Snow leaves our auger housing through a short upright duct and enters a turning chute. This note is about the duct. Use the foot of its back wall's inner face as the datum, x forward, z plumb up.

The auger's axis is at x = 119, z = -52. Its two paddles are 92 mm wide, reach 110 mm from the axis and throw at 14 m/s, upward along the back wall. That wall has to continue the housing's own back without a step. The housing is 3 mm steel, open where the duct passes. Above is the chute's level plate, underside at z = 67, with a 102 mm round hole centred on x = 45.

The duct also helps to support that plate. Two sloping guide plates will be fixed in its rear corners, and two lugs join its back 13.5 mm either side of the middle. Ice and small stones come through with the snow. One per machine, 120 a year.

The stream hugs the back wall, so that wall and two sides matter most; the front can stay open. A U of 3 mm S235, laser cut and folded twice, gives all three with no seam in the stream. The legs are nearly as long as the U is wide, so the second fold needs a gooseneck punch.

It is 100 mm wide outside and 94 inside, 1 mm more than the paddles on each side. The sides run 93 mm forward, which spans most of the chute's hole.

Their lower edges are cut in two straight lines that stay at least 5 mm outside the paddles' circle. The sides can then reach down into the housing and catch the snow soon after it leaves the paddles, without being struck. At the top front only a 6 mm ear remains. The top edges end level at z = 67, where the chute's plate is welded on.

CAD program (build123d, mm):

```python
"""Throat."""

import math
from build123d import *

HEAD_TILT = 4
SHELL_R = 115
SHELL_T = 3
SHELL_OUT = SHELL_R + SHELL_T
THROAT_W = 100
THROAT_BOTTOM = 60
THROAT_CHEEK, THROAT_L, THROAT_EAR = (48, 45), 93, 6
CHUTE_X = 45
MODULE = 3
RING_TEETH = 48
PINION_TEETH = 12
PINION_ANGLE = 45
GEAR_CENTRES = MODULE * (RING_TEETH + PINION_TEETH) / 2
PINION_AT = (GEAR_CENTRES * math.cos(math.radians(PINION_ANGLE)), GEAR_CENTRES * math.sin(math.radians(PINION_ANGLE)))
BRACKET_W = 42
BASE_FRONT = PINION_AT[0] + BRACKET_W / 2  # the edge with which the level base rests on the shell
THROAT_H = (SHELL_OUT - THROAT_BOTTOM + (CHUTE_X + BASE_FRONT) * math.sin(math.radians(HEAD_TILT))) / math.cos(math.radians(HEAD_TILT))


def beside(points, distance):
    """The line through points, moved to its left."""
    points = [Vector(p) for p in points]
    lefts = [(b - a).normalized().rotate(Axis.Z, 90) for a, b in zip(points, points[1:])]
    return [p + (a + b) * (distance / (1 + a.dot(b))) for p, a, b in zip(points, lefts[:1] + lefts, lefts + lefts[-1:])]


def folded(points, thickness, *radii):
    """Section of a sheet that lies to the left of the line through points, with these inside radii at its corners."""
    faces = [beside(points, 0), beside(points, thickness)]
    with BuildSketch() as section:
        with BuildLine():
            for inner, line in enumerate(faces):
                last = line[0]
                for k, (a, corner, b) in enumerate(zip(line, line[1:], line[2:])):
                    before, after = (corner - a).normalized(), (b - corner).normalized()
                    left = before.cross(after).Z > 0
                    reach = (radii[k % len(radii)] + thickness * (left != bool(inner))) * math.tan(math.radians(before.get_angle(after) / 2))
                    Line(last, corner - before * reach)
                    last = corner + after * reach
                    TangentArc(corner - before * reach, last, tangent=before)
                Line(last, line[-1])
            Line(faces[0][0], faces[1][0])
            Line(faces[0][-1], faces[1][-1])
        make_face()
    return section.sketch


def outline(*corners):
    """A polygon; a corner with a third number is rounded to that radius."""
    with BuildSketch() as shape:
        with BuildLine():
            Polyline(*[tuple(c)[:2] for c in corners], close=True)
        make_face()
        for x, y, *radius in corners:
            if radius and radius[0]:
                fillet(shape.vertices().sort_by_distance((x, y))[0], radius[0])
    return shape.sketch


def channel(width, height, thickness, radius):
    """Section of a U that stands on y = 0, by its outside sizes."""
    return folded([(-width / 2, height), (-width / 2, 0), (width / 2, 0), (width / 2, height)], thickness, radius)


with BuildPart() as throat:
    extrude(Location((-SHELL_T, 0, 0), (0, 0, -90)) * channel(THROAT_W, SHELL_T + THROAT_L, SHELL_T, SHELL_T), amount=THROAT_H, dir=(0, 0, 1))
    extrude(Plane.XZ * outline((3 * SHELL_T, 0), (THROAT_L, 0), (THROAT_L, THROAT_H - THROAT_EAR), THROAT_CHEEK), amount=THROAT_W, both=True, mode=Mode.SUBTRACT)

result = throat.part
```
